This end piece closes a servo motor's frame, holds the rear bearing within 0.05 mm of the stator's axis and carries the encoder; we need 20,000 a year, with IP67 joints, at up to 100 °C. Measured back from the frame's end, with x and y from the axis, the frame is 100 mm square, with screw lobes of 5.5 mm radius at (±44.5, ±27) and (±27, ±44.5) and its corners cut back to 8.7 mm round the motor's four mounting bolts, on a 115 mm circle from 45°; this piece must stay within that outline. The frame offers a 92 H7 bore, M4 threads at (27, 44.5) and its quarter turns, and a 3 mm dowel at (21.5, -46.8); the 40 x 12 bearing lies from -4 to 8, under a clamp plate (62 mm across, 34 mm hole) with three M3 screws on radius 25.5 from 30°; and at 13 sit a cover (99 mm across, so it overhangs the M4 heads, 68 bore, four M3 on radius 42 from 35°, 3 mm dowel at 270°) and a 61.8 mm encoder base (three M3 on radius 27.7 from 90°, 3 mm dowels at 60° and 240°). The bearing brings 200 N sideways, 300 N rearwards and 100 N forwards.

Bosses, ribs and two spigots on one plate suit die casting in A380, with 0.5 mm of stock on the joint faces. The 91.99 mm front spigot and the 40.01 mm bearing seat are cut in one chucking, because together they centre the shaft.

The seat is 11.75 mm deep for a 12 mm bearing. The ring stands 0.25 mm proud, so the clamp plate always bears on it and not on the boss. A shoulder with a 33 mm hole takes the 300 N to the rear.

The floor is 4 mm thick, and six 3.5 mm ribs tie the bearing boss to the rim. Each spigot has a groove that leaves 1.2 mm for a 1.5 mm O-ring. The cover's spigot has 0.07 mm of play, since it centres no bearing. A 62 mm recess inside it receives the encoder base, which its two dowels place.

The part in CadQuery (millimetres):

```python
"""Rear bracket. z runs back from the frame's end.

Sizes that end in _AT are distances behind the motor's mounting face, which lies 118 mm ahead of the frame's end.
"""

import math
import cadquery as cq

SIDE = 100
BOLT_CIRCLE = 115
RIBS, RIB_W = 6, 3.5
SINK_D = 7.6
REAR_SINK = 1.5
FRAME_END_AT = 118
PORT = (44.5, 27)  # the centre of one of the eight screw lobes
LOBE_R = SIDE / 2 - PORT[0]
STATOR_SEAT_D = 92
DOWEL = (21.5, -46.8)
DOWEL_D = 3
BRACKET_T, BRACKET_LAND_D = 10, 96
COVER_AT = 131
BRACKET_L = COVER_AT - FRAME_END_AT
COVER_SEAT_D = 68
COVER_SCREW_R = 42
COVER_SCREW_ANGLE = 35
COVER_DOWEL = (0, -COVER_SCREW_R)
REAR_BEARING, REAR_BEARING_AT = (17, 40, 12), 114  # 6203, clamped
RETAINER_D = (34, 62)
RETAINER_SCREW_R = 25.5
BEARING_PROUD = 0.25  # the outer ring stands out of its boss, so that the retainer always bears on it; screws at 0.6 N m
SLIDE = 0.02
BASE_D = 62
BASE_SCREW_R = 27.7
BASE_DOWEL_ANGLE = 60
SPIGOT_L, SPIGOT_PLAY, COVER_PLAY = 6, 0.01, 0.07  # the front spigot centres the bearing in the stator, and is h6 in an H7 seat; the cover's is looser
CORD_GAP = 1.2
GROOVE_W = 2.15
GROOVE_FROM = 1.8
STOCK = 0.5
PITCH = {2.5: 0.45, 3: 0.5, 4: 0.7, 5: 0.8}
BRACKET_TAP = (3, 8, 9)


def polar(r, degrees):
    return r * math.cos(math.radians(degrees)), r * math.sin(math.radians(degrees))


def around(r, count, start=0):
    return [polar(r, start + 360 * k / count) for k in range(count)]


def pinwheel(x, y):
    return [(x, y), (-y, x), (-x, -y), (y, -x)]


BOLTS = around(BOLT_CIRCLE / 2, 4, 45)
REAR_SCREWS = pinwheel(*PORT[::-1])
COVER_SCREWS = around(COVER_SCREW_R, 4, COVER_SCREW_ANGLE)
RETAINER_SCREWS = around(RETAINER_SCREW_R, 3, 30)
BASE_SCREWS = around(BASE_SCREW_R, 3, 90)
BASE_DOWELS = around(BASE_SCREW_R, 2, BASE_DOWEL_ANGLE)


def turned(points):
    """A round piece from its half section through (r, z) or (r, z, corner radius)."""
    sketch = cq.Sketch().polygon([p[:2] for p in (*points, points[0])])
    for u, v, radius in (p for p in points if len(p) == 3):
        sketch = sketch.vertices(cq.selectors.NearestToPointSelector((u, v, 0))).fillet(radius).reset()
    return cq.Workplane("XZ").placeSketch(sketch).revolve(360, (0, 0, 0), (0, 1, 0))


def drill_point(d):
    return d / 2 * math.tan(math.radians(20))


def tapped_hole(d, tapped, drilled):
    """A blind thread with its chamfered mouth on z = 0, running to -z."""
    core = d - PITCH[d]
    return turned([(0, 0), (d / 2 + 0.2, 0), (d / 2, -0.2), (d / 2, -tapped), (core / 2, -tapped), (core / 2, -drilled), (0, -drilled - drill_point(core))]).val()


DOWEL_REAMED, DOWEL_DRILLED, DOWEL_DRILL = 4.5, 5.2, 2.8
DOWEL_TIGHT, DOWEL_EASY = DOWEL_D - 0.02, DOWEL_D + 0.1


def dowel_hole(d):
    return turned([(0, 0), (d / 2 + 0.3, 0), (d / 2, -0.3), (d / 2, -DOWEL_REAMED), (DOWEL_DRILL / 2, -DOWEL_REAMED), (DOWEL_DRILL / 2, -DOWEL_DRILLED), (0, -DOWEL_DRILLED - drill_point(DOWEL_DRILL))]).val()


def from_front(z, spots):
    """Places on a face at z that looks toward the shaft end, for what is cut or screwed into it."""
    return [cq.Location((x, y, z), (1, 0, 0), 180) for x, y in spots]


def from_rear(z, spots):
    return [cq.Location((x, y, z)) for x, y in spots]


def placed(shape, places):
    """A copy of the shape at each place."""
    return cq.Workplane("XY").newObject([shape.moved(place) for place in places])


def spigot(seat_d, root, way, play=SPIGOT_PLAY):
    """A spigot's turned outline from its root to its chamfered tip."""
    r, tip = (seat_d - play) / 2, root + way * SPIGOT_L
    return [(r, root), (r, tip - way * 0.6), (r - 0.6, tip)]


def cord_groove(seat_d, root, way):
    floor, near, far = seat_d / 2 - CORD_GAP, root + way * GROOVE_FROM, root + way * (GROOVE_FROM + GROOVE_W)
    return [(floor, near), (seat_d / 2, near), (seat_d / 2, far), (floor, far)]


def coring(seat_d, arcs, z, depth, taper):
    """Curved slots outside a spigot, which keep a flange's wall even: each (from, to) in degrees, four times round."""
    r, mouth_r = seat_d / 2 + 2, 2.4 / 2
    floor_r = mouth_r - depth * math.tan(math.radians(taper))
    section = [(r - mouth_r, z), (r + mouth_r, z), (r + floor_r, z + depth), (r - floor_r, z + depth)]
    slot_end = cq.Workplane(obj=cq.Solid.makeCone(mouth_r, floor_r, depth, cq.Vector(r, 0, z), cq.Vector(0, 0, 1), 180))
    slots = []
    for start, end in arcs:
        slot = (
            cq.Workplane("XZ")
            .polyline(section)
            .close()
            .revolve(end - start, (0, 0, 0), (0, 1, 0))
            .union(slot_end.rotate((r, 0, 0), (r, 0, 1), 180))
            .union(slot_end.rotate((0, 0, 0), (0, 0, 1), end - start))
        )
        slots += [slot.rotate((0, 0, 0), (0, 0, 1), start + turn).val() for turn in range(0, 360, 90)]
    return cq.Workplane("XY").newObject(slots)


def lobed_outline(z):
    """The frame's outline: four flats, eight screw lobes and a round relief behind each mounting hole."""
    lobe, bolt = cq.Vector(*PORT), cq.Vector(*BOLTS[0])
    relief = (bolt - lobe).Length - LOBE_R
    turn = lobe + (bolt - lobe).normalized() * LOBE_R
    corners = [pinwheel(*p) for p in ((SIDE / 2, PORT[1]), (turn.x, turn.y), (turn.y, turn.x), (PORT[1], SIDE / 2))]
    sketch = cq.Workplane("XY", origin=(0, 0, z)).moveTo(SIDE / 2, -PORT[1])
    for b, c, d, e in zip(*corners):
        sketch = sketch.lineTo(*b).radiusArc(c, -LOBE_R).radiusArc(d, relief).radiusArc(e, -LOBE_R)
    return sketch.close()


CLEAR = SIDE  # a radius outside every housing
INNER_R = 42
REAR_BORE_R, REAR_HOLE_R = (REAR_BEARING[1] + SLIDE / 2) / 2, RETAINER_D[0] / 2 - 0.5
REAR_SEAT = REAR_BEARING_AT + REAR_BEARING[2] - FRAME_END_AT
REAR_BOSS = REAR_BEARING_AT - FRAME_END_AT + BEARING_PROUD
BRACKET_FLOOR = BRACKET_L - 4
BRACKET_FRONT = [(CLEAR, 0), *spigot(STATOR_SEAT_D, 0, -1)]
BRACKET_BORE = [(REAR_BORE_R + 0.6, REAR_BOSS), (REAR_BORE_R, REAR_BOSS + 0.6), (REAR_BORE_R, REAR_SEAT), (REAR_HOLE_R, REAR_SEAT), (REAR_HOLE_R, BRACKET_L + 1)]
BRACKET_BACK = [(BRACKET_LAND_D / 2 + 1, BRACKET_L), *spigot(COVER_SEAT_D, BRACKET_L, 1, COVER_PLAY)]
BRACKET_RECESS = [(BASE_D / 2 + 0.4, BRACKET_L + SPIGOT_L), (BASE_D / 2, BRACKET_L + SPIGOT_L - 0.4), (BASE_D / 2, BRACKET_L)]


def rear_bracket_casting():
    land, tip, spigot_r, boss = BRACKET_L + STOCK, BRACKET_L + SPIGOT_L, STATOR_SEAT_D / 2 + STOCK, REAR_BOSS - STOCK
    casting = lobed_outline(-STOCK).extrude(BRACKET_T + STOCK, taper=1.5)
    casting = casting.faces(">Z").edges().fillet(1)
    casting = casting.cut(cq.Workplane("XY").cylinder(3 * land, spigot_r))
    casting = casting.union(turned([
        (REAR_HOLE_R - 0.6, (REAR_SEAT + BRACKET_L) / 2), (REAR_HOLE_R - 0.3, REAR_SEAT - STOCK), (REAR_BORE_R - 0.85, REAR_SEAT - STOCK, 0.8), (REAR_BORE_R - 0.25, boss),  # bearing seat
        (REAR_BORE_R + 4, boss), (REAR_BORE_R + 4.8, BRACKET_FLOOR, 1.5), (INNER_R - 0.3, BRACKET_FLOOR, 1.5), (INNER_R + 0.5, -SPIGOT_L, 0.8),
        (spigot_r - 0.1, -SPIGOT_L), (spigot_r + 0.2, -STOCK), (BRACKET_LAND_D / 2 + 0.45, -STOCK), (BRACKET_LAND_D / 2 - 0.05, land),  # round land
        (COVER_SEAT_D / 2 + 0.7, land), (COVER_SEAT_D / 2 + 0.4, tip), (BASE_D / 2 - 0.3, tip), (BASE_D / 2 - 0.7, land, 0.8), (REAR_HOLE_R - 0.3, land)]))
    for spots, d, end in ((RETAINER_SCREWS, 8.4, boss), (BASE_SCREWS, 8.4, 2), (COVER_SCREWS, 7, 2), ([COVER_DOWEL, *BASE_DOWELS], 7, 5)):  # bosses
        height = BRACKET_FLOOR + 0.5 - end
        casting = casting.union(placed(cq.Solid.makeCone(d / 2, d / 2 - 0.05 * height, height), from_front(BRACKET_FLOOR + 0.5, spots)))
    ribs = (
        cq.Workplane(cq.Plane((0, 0, BRACKET_FLOOR + 0.5), (1, 0, 0), (0, 0, -1)))
        .polarArray((REAR_BORE_R + 3 + INNER_R) / 2, 0, 360, RIBS)
        .rect(INNER_R - REAR_BORE_R + 1, RIB_W)
        .extrude(9, taper=3)
    )
    return (
        casting.union(ribs)
        # cored, then drilled
        .cut(placed(cq.Solid.makeCone(1.6, 2.1, BRACKET_T + STOCK), from_rear(-STOCK, REAR_SCREWS)))
        .cut(placed(cq.Solid.makeCone(SINK_D / 2 - 0.2, SINK_D / 2 - 0.4, REAR_SINK - STOCK), from_front(BRACKET_T, REAR_SCREWS)))
        # lightening holes in the free lobes
        .cut(placed(cq.Solid.makeCone(3.4, 2.9, 8), from_rear(-STOCK, pinwheel(PORT[0] - 1.5, PORT[1] - 1))))
        .cut(coring(STATOR_SEAT_D, ((14, 24), (66, 76)), -STOCK, 6, 3))
    )


tip = BRACKET_L + SPIGOT_L
bracket = (
    rear_bracket_casting()
    .cut(turned([*BRACKET_FRONT, (CLEAR, -SPIGOT_L)]))
    .cut(turned([(0, -SPIGOT_L), (RETAINER_D[1] / 2, -SPIGOT_L), (RETAINER_D[1] / 2, REAR_BOSS), *BRACKET_BORE, (0, BRACKET_L + 1)]))
    .cut(turned([*BRACKET_BACK, (BRACKET_LAND_D / 2 + 1, tip)]))
    .cut(turned([(0, tip), *BRACKET_RECESS, (0, BRACKET_L)]))
    .cut(turned(cord_groove(STATOR_SEAT_D, 0, -1)))
    .cut(turned(cord_groove(COVER_SEAT_D, BRACKET_L, 1)))
    .cut(cq.Workplane("XY").pushPoints(REAR_SCREWS).circle(4.5 / 2).extrude(BRACKET_T))
    .cut(cq.Workplane("XY", origin=(0, 0, BRACKET_T - REAR_SINK)).pushPoints(REAR_SCREWS).circle(SINK_D / 2).extrude(REAR_SINK))
    .cut(placed(tapped_hole(*BRACKET_TAP), from_front(REAR_BOSS, RETAINER_SCREWS) + from_rear(BRACKET_L, BASE_SCREWS + COVER_SCREWS)))
    .cut(placed(dowel_hole(DOWEL_EASY), from_front(0, [DOWEL])))
    .cut(placed(dowel_hole(DOWEL_TIGHT), from_rear(BRACKET_L, [COVER_DOWEL, *BASE_DOWELS])))
)

result = bracket
```
